This is the front half of the case of a small retracting cord reel worn on clothing. It closes the case, carries a glued-on decorative face and takes the one screw that holds the reel together. Distances run from the joint plane with the rear half, on the reel's axis.

- Rear half's outline: 32 mm round, with a nose reaching 18.5 mm below the axis, its flanks tangent to the round 40° either side of the bottom.
- Rear half's lip: 0.6 mm high and 0.6 mm thick, set 0.6 mm in from the outline; absent within 4.5 mm of the nose's end.
- Spool: 28.8 mm across, ends 6.15 mm forward; needs at least 0.1 mm of end float.
- Hollow post on the axis: bore 4.8 mm, narrowing to 4.35 mm behind the joint. A spring tail lies in it, outside 4.4 mm diameter.
- Screw: 2 mm, thread-forming, from behind. Its seat is 2.9 mm behind the joint; it reaches 6.3 mm past the seat.
- Cord: 0.7 mm, leaves at the nose, 0.75 mm behind the joint.
- Indoor use; 50,000 a year.

The cover is a cup with a long central boss, injection moulded in black ABS. Walls are 1.2 mm with 1° of draft, and everything inside faces the open rim, so two mould halves are enough.

The boss is 9.2 mm long and stands 2.9 mm beyond the rim to meet the screw's seat. It tapers from 4.2 to about 4.0 mm, so it enters the post's narrow bore and keeps the spring's tail from leaving the post's wall. Its 1.6 mm pilot hole gives the screw 6.3 mm of thread.

The floor lies 6.3 mm from the joint, 0.15 mm clear of the spool. A rebate 0.7 mm deep takes the lip with 0.1 mm of play. It stops short of the nose, where the full wall carries a half-round notch 0.75 mm deep, rounded at 0.5 mm for the cord. The outside is flat over about 29 mm, which is the glue face.

The model, in FreeCAD:

```python
"""Front cover, face down: z runs backward from its outer face, and the joint plane is at z = COVER_H (7.5 mm).

The shell is the rear half of the case.
"""

import FreeCAD as App
import Part
from FreeCAD import Vector
from math import cos, hypot, radians, sin, tan

CASE_D = 32
CASE_T, WALL, DRAFT, CASE_EDGE = 12.2, 1.2, 1, 1.5
NOSE, NOSE_ANGLE, NOSE_R, PORT, PORT_EDGE = 18.5, 40, 3, 1.5, 0.5
LAP_H, LAP_T, LAP_PLAY, LAP_CLEAR, FIT, ROUND = 0.6, 0.6, 0.1, 4.5, 0.15, 0.3
POST_DRAFT = 0.5
THRUST_H = 0.2
FLOAT = 0.15
BOSS_D = 4.2
PILOT_D = 1.6
HEAD_H = 0.6
FLANGE_T = 0.9
GROOVE = 3
SPOOL_Z = WALL + THRUST_H + FLOAT  # from the shell's back
GROOVE_Z = FLANGE_T + GROOVE / 2  # middle of the cord's groove, from the spool's rear end
SHELL_H = SPOOL_Z + GROOVE_Z + PORT / 2  # the cord lies wholly in the shell's notch
COVER_H = CASE_T - SHELL_H
BOSS_SEAT = HEAD_H + WALL  # the floor of the hollow post


def case_outline(z, inset=0):
    a = radians(NOSE_ANGLE)
    flat = (CASE_D / 2 - NOSE * cos(a)) / sin(a)
    t = NOSE_R * tan(a / 2)  # from the nose's corner to the ends of its round
    x, y = flat - t, NOSE_R - NOSE  # centre of the nose's round
    up = Vector(0, 0, 1)
    back = Part.makeCircle(CASE_D / 2 - inset, Vector(0, 0, z), up, NOSE_ANGLE - 90, 270 - NOSE_ANGLE)
    left = Part.makeCircle(NOSE_R - inset, Vector(-x, y, z), up, 270 - NOSE_ANGLE, 270)
    right = Part.makeCircle(NOSE_R - inset, Vector(x, y, z), up, 270, 270 + NOSE_ANGLE)
    edges = []
    for arc, following in ((back, left), (left, right), (right, back)):
        start = arc.valueAt(arc.LastParameter)
        end = following.valueAt(following.FirstParameter)
        edges += [arc, Part.makeLine(start, end)]
    return Part.Wire(edges)


def drafted_body(floor, rim, inset, edge_r):
    """The outline at the rim, narrowing down to a floor with rounded edges."""
    floor_inset = inset + (rim - floor) * tan(radians(DRAFT))
    body = Part.makeLoft([case_outline(floor, floor_inset), case_outline(rim, inset)], True, True)
    return body.makeFillet(edge_r, [e for e in body.Edges if abs(e.CenterOfMass.z - floor) < 0.01])


def port_notch(rim):
    """The cord's way through the nose, open to the rim."""
    return Part.makeCylinder(PORT / 2, 4 * WALL, Vector(0, -NOSE - 2 * WALL, rim), Vector(0, 1, 0))


def cup(height):
    """One half of the case, open upward."""
    half = drafted_body(0, height, 0, CASE_EDGE)
    half = half.cut(drafted_body(WALL, height, WALL, CASE_EDGE - WALL))
    half = half.cut(port_notch(height))
    port_edges = []
    for e in half.Edges:
        c = e.CenterOfMass
        if abs(c.x) < PORT / 2 and c.y < 2 * WALL - NOSE and height - PORT / 2 < c.z < height - FIT:
            port_edges.append(e)
    return half.makeFillet(PORT_EDGE, port_edges)  # the cord runs over these edges


def lap(z, height, play=0):
    """The lap that locates the halves; it stops short of the port, which keeps the full wall."""
    clear = Part.makeCylinder(LAP_CLEAR - play, height, Vector(0, -NOSE, z))
    outline = Part.Face(case_outline(z, WALL - LAP_T - play))
    return outline.extrude(Vector(0, 0, height)).cut(clear)


boss_l = CASE_T - WALL - BOSS_SEAT
cover = cup(COVER_H)

# rebate for the shell's lip
rebate_h = LAP_H + LAP_PLAY
cover = cover.cut(lap(COVER_H - rebate_h, rebate_h, LAP_PLAY))

# screw boss; it also shuts the spring's hook in the post
narrowing = boss_l * tan(radians(POST_DRAFT))
boss = Part.makeCone(BOSS_D / 2, BOSS_D / 2 - narrowing, boss_l, Vector(0, 0, WALL))
cover = cover.fuse(boss)
boss_edges = [e for e in cover.Edges if hypot(e.CenterOfMass.x, e.CenterOfMass.y) < 0.1]
cover = cover.makeFillet(ROUND, boss_edges)
pilot = Part.makeCone(PILOT_D / 2 - narrowing, PILOT_D / 2, boss_l, Vector(0, 0, WALL))
cover = cover.cut(pilot)

result = cover
Part.show(result)
```
